The saddle is the middle plate of a two-axis needle stage; ten are made a year. From a datum on its front face, two vertical crossed-roller ways, 100 mm long and 8 mm thick, sit against edges at ±36 mm across, centred 27 mm below. On the back, two level ways sit against edges at ±27.5 mm in height, centred 8.5 mm to the right. Neighbouring plates run 8.4 mm from either face and travel 50 mm. On the level axis the saddle must also be free to yield 3 mm farther to the left, when the needle is pushed too hard. A micrometer bracket 22 mm wide dips in from above, and its spindle presses down 24.5 mm above the datum and 1.9 mm in front of it. A second bracket's tongue, 22 x 16 x 5 mm, enters at the left edge. Springs pull along both axes with up to 28 N. The saddle hangs far in front of its slide, so mass counts.

Both pairs of ways need straight edges that are square to each other, so I mill the saddle from one piece of 6061. A 12 mm core carries 7.6 mm lands on each face. The ways seat against the lands, which clear the neighbouring plates by 0.8 mm.

The outline is 125 x 131 mm; it reaches 77 mm down to support the full vertical ways. A notch 23 mm wide lets the upper bracket dip in, and a reamed hole in its floor holds a 6 mm pin for the spindle. The notch removes one screw position, so the upper way has three screws. Springs lie in 8 mm channels at the back and wider ones in front. Closed slots, 5 mm wide, stop each travel on a 3 mm pin. A side window and reliefs in the front land save mass.

CAD program (FreeCAD, mm):

```python
"""Saddle."""

import FreeCAD as App
import Part
from FreeCAD import Vector

Y = Vector(0, 1, 0)
NY = Vector(0, -1, 0)
NZ = Vector(0, 0, -1)
BOTH = (-1, 1)
PITCH = {2: 0.4, 2.5: 0.45, 3: 0.5, 4: 0.7, 5: 0.8, 6: 1.0}
DRILL_POINT = 0.3  # of the diameter, for 118 degrees
LEAD_IN = 0.4  # chamfer at the mouth of each reamed hole


def about(size, middle=0):
    return (middle - size / 2, middle + size / 2)


def between(a, b):
    return (min(a, b), max(a, b))


def grid(xs, ys, zs):
    return [Vector(x, y, z) for x in xs for y in ys for z in zs]


def tap_drill_depth(d, depth):
    return depth + 3 * PITCH[d]


STAGE_L, STAGE_H, STAGE_Z, STAGE_T, SADDLE_T = 125, 108, 188, 10, 12
WAY_L = 100
WAY_H = 8
WAY_PAIR = 18
WAY_GAP = 0.4
WAY_HOLE_IN = 3.5
WAY_HOLES = (-37.5, -12.5, 12.5, 37.5)
WAY_ROOM, LIP_W = WAY_H + WAY_GAP, 8.5
LAND_H = WAY_H - WAY_GAP
FRONT_LAND, REAR_LAND = STAGE_L / 2 - LIP_W - WAY_PAIR, STAGE_H / 2 - LIP_W - WAY_PAIR
FINE_WAY_SHIFT, PLATFORM_WAY_SHIFT = 8.5, 11  # the rails of each way lie level at mid-stroke
STROKE, HEIGHT_READS, FINE_READS = 50, 8, 42
SADDLE_NOTCH = 30
HEIGHT_RANGE, FINE_RANGE = (HEIGHT_READS - STROKE, HEIGHT_READS), (-FINE_READS, STROKE - FINE_READS)
CHANNEL_W, FRONT_CHANNEL, REAR_CHANNEL, FRONT_RELIEF = 8, 18, 13, 30
SADDLE_EYE_D, SADDLE_EYE_Z = 8, 41
PIN_D = 3
PRESS = 0.02
SPRING_SPAN = 98
FINE_GIVE = 3
HEIGHT_POST_Z = 50
HEIGHT_STOP_Z = 16
FINE_PIN_X = -54
ANVIL_D = 6
ANVIL_L = 8
ANVIL_OUT = 0.5
HOLDER_W = 22
TONGUE_L = 16
TONGUE_T = 5
TONGUE_SCREWS = (-6.7, 6.7)
HEIGHT_HOLDER_OFF = 16.5
NEEDLE_Z = 167
DROP = NEEDLE_Z - STAGE_Z
SADDLE_WAY_SHIFT = DROP + sum(HEIGHT_RANGE) / 2 + PLATFORM_WAY_SHIFT
HEIGHT_PIN_Z = DROP + HEIGHT_POST_Z - SPRING_SPAN


def block(x, y, z):
    return Part.makeBox(x[1] - x[0], y[1] - y[0], z[1] - z[0], Vector(x[0], y[0], z[0]))


def pocket(x, y, z, r=0):
    room = block(x, y, z)
    if r:
        room = room.makeFillet(r, [e for e in room.Edges if e.BoundBox.YLength > 1])
    return room


def holes(at, along, d, depth, kind):
    tools = []
    for p in at:
        tools.append(Part.makeCylinder(d / 2, depth, p, along))
        if kind in ("ream", "seat"):
            tools.append(Part.makeCone(d / 2 + LEAD_IN, d / 2, LEAD_IN, p, along))
        if kind == "tap":
            tools.append(Part.makeCylinder((d - PITCH[d]) / 2, tap_drill_depth(d, depth), p, along))
        if kind == "seat":
            tools.append(Part.makeCone(d / 2, 0, DRILL_POINT * d, p + along * depth, along))
    return tools


FRONT_FIXED = FRONT_LAND + WAY_HOLE_IN
REAR_FIXED = REAR_LAND + WAY_HOLE_IN
SADDLE_Z = (SADDLE_WAY_SHIFT - WAY_L / 2, STAGE_H / 2)  # it reaches down to carry the front ways over their full length
PAST_L, PAST_H, PAST_SADDLE = about(STAGE_L + 24), about(STAGE_H + 24), (SADDLE_Z[0] - 12, SADDLE_Z[1] + 12)
FRONT_Y_SPAN, REAR_Y_SPAN = (-LAND_H, 0), (SADDLE_T, SADDLE_T + LAND_H)
STOP_SLOT_W = 5
SADDLE_FRONT = [*[pocket(between(s * FRONT_LAND, s * PAST_L[1]), FRONT_Y_SPAN, PAST_SADDLE) for s in BOTH],
                *[pocket(between(s * (FRONT_CHANNEL - CHANNEL_W / 2), s * FRONT_RELIEF), FRONT_Y_SPAN, PAST_SADDLE) for s in BOTH],
                pocket(about(STOP_SLOT_W), FRONT_Y_SPAN, about(STROKE + PIN_D, DROP + HEIGHT_STOP_Z + sum(HEIGHT_RANGE) / 2), PIN_D / 2),
                pocket((PAST_L[0], -STAGE_L / 2 + TONGUE_L + 0.2), (0, TONGUE_T), about(HOLDER_W + 0.1), 3)]
ANVIL_Z = STAGE_H / 2 - SADDLE_NOTCH
BRACKET_ROOM = pocket(about(HOLDER_W + 1), (-LAND_H, SADDLE_T + 0.5), (ANVIL_Z, PAST_H[1]), 4)
SADDLE_WINDOW = pocket((45, 59), (-LAND_H, SADDLE_T + LAND_H), about(44), 4)
LAND_RELIEFS = [pocket(between(s * 6, s * FRONT_RELIEF), FRONT_Y_SPAN, (PAST_SADDLE[0], ANVIL_Z - 10), 4) for s in BOTH]
FINE_STOP_X, FINE_TRAVEL = -17, (FINE_RANGE[0] - FINE_GIVE, FINE_RANGE[1])
SADDLE_REAR = [*[pocket(PAST_L, REAR_Y_SPAN, between(s * REAR_LAND, end)) for s, end in zip(BOTH, PAST_SADDLE)],
               *[pocket(PAST_L, REAR_Y_SPAN, about(CHANNEL_W, s * REAR_CHANNEL)) for s in BOTH],
               pocket((FINE_STOP_X - FINE_TRAVEL[1] - PIN_D / 2, FINE_STOP_X - FINE_TRAVEL[0] + PIN_D / 2), REAR_Y_SPAN, about(STOP_SLOT_W), PIN_D / 2)]
HEIGHT_AXIS_Y = HEIGHT_HOLDER_OFF - STAGE_T - WAY_ROOM
REAR_WAY_SCREWS = [p for p in grid([x + FINE_WAY_SHIFT for x in WAY_HOLES], (SADDLE_T,), about(2 * REAR_FIXED)) if p.z < ANVIL_Z or abs(p.x) > HOLDER_W / 2]
SADDLE_HOLES = [*holes(grid(about(2 * FRONT_FIXED), (0,), [z + SADDLE_WAY_SHIFT for z in WAY_HOLES]), Y, 3, 6, "tap"),
                *holes(REAR_WAY_SCREWS, NY, 3, 6, "tap"),
                *holes(grid((TONGUE_L / 2 - STAGE_L / 2,), (TONGUE_T,), TONGUE_SCREWS), Y, 3, SADDLE_T - TONGUE_T + LAND_H, "tap through"),
                *holes(grid(about(2 * FRONT_CHANNEL), (0,), (HEIGHT_PIN_Z,)), Y, PIN_D - PRESS, SADDLE_T, "ream"),
                *holes(grid((FINE_PIN_X,), (SADDLE_T,), about(2 * REAR_CHANNEL)), NY, PIN_D - PRESS, SADDLE_T, "ream"),
                *holes([Vector(0, HEIGHT_AXIS_Y, ANVIL_Z)], NZ, ANVIL_D - PRESS, ANVIL_L - ANVIL_OUT, "seat"),
                *holes(grid(about(2 * FRONT_CHANNEL), (0,), (SADDLE_EYE_Z,)), Y, SADDLE_EYE_D, SADDLE_T, "through")]

saddle = block(about(STAGE_L), (-LAND_H, SADDLE_T + LAND_H), SADDLE_Z)
for tool in [*SADDLE_FRONT, *LAND_RELIEFS, BRACKET_ROOM, SADDLE_WINDOW, *SADDLE_REAR, *SADDLE_HOLES]:
    saddle = saddle.cut(tool)

result = saddle.removeSplitter()
Part.show(result)
```
